- Purpose: lets a levelling foot's bracket be bolted under a thin-walled frame rail of a robot cabinet.
- Datum: the pad's centre, x along the rail, y outboard.
- Above: the rail's underside, 80 mm wide (y = ±40) with 5 mm corners, so flat over y = ±35, steel, 3 mm wall, 112 mm above the floor. The rail ends at x = −75. A 50 mm cross tube is butted against the rail's inboard side from x = −28 to 22, with its underside level with the rail's.
- Below: the bracket, 7.94 mm thick and 100 mm long in x. It is held by four M8 x 20 countersunk screws at x = ±28, y = ±27, flush with its underside.
- Room: the bracket's underside must stay at least 88 mm above the floor, for a pallet jack.
- Load: 1,500 N upward at the foot, at x = −26, y = 120.
- Indoors, with coolant splashes; the frame is coated as a whole.
- Needed: 600 a year.

A 3 mm tube wall cannot hold M8 threads against a foot that pries 120 mm outboard, so the pad supplies the thread. I take 12.7 mm S235 plate. The screws reach 20 − 7.94 = 12 mm into it, one and a half diameters, and stop short of the rail. The bracket's underside then lies at 112 − 12.7 − 7.94 = 91 mm, which keeps the jack's room.

The pad is 88 mm wide, 4 mm past the rail on each side. With the rail's 5 mm corner that gives a ledge of 9 mm, and the weld fills the groove under the corner. At 148 mm long it runs 24 mm past the bracket at each end, so the weld reaches past the bolted joint, and it still ends within the rail. Inboard the cross tube covers 50 mm of the ledge, so the weld there is in two lengths, 46 and 52 mm. The foot pries on these with about 1,500 × 85 / 75 = 1,700 N, which at a 3 mm throat is under 10 MPa.

The outline is laser-cut with 4 mm corners. The four holes are drilled and tapped right through in a jig, because they must match the bracket.

The part in CadQuery (millimetres):

```python
"""Rear pad."""

import cadquery as cq

length = 148
width = 88
thickness = 12.7
corner = 4
bolts = (56, 54)
screw = 8

result = (
    cq.Workplane("XY")
    .rect(length, width)
    .extrude(thickness)
    .edges("|Z")
    .fillet(corner)
    .faces(">Z")
    .workplane(origin=(0, 0, thickness))
    .rarray(*bolts, 2, 2)
    .hole(screw)
)
```
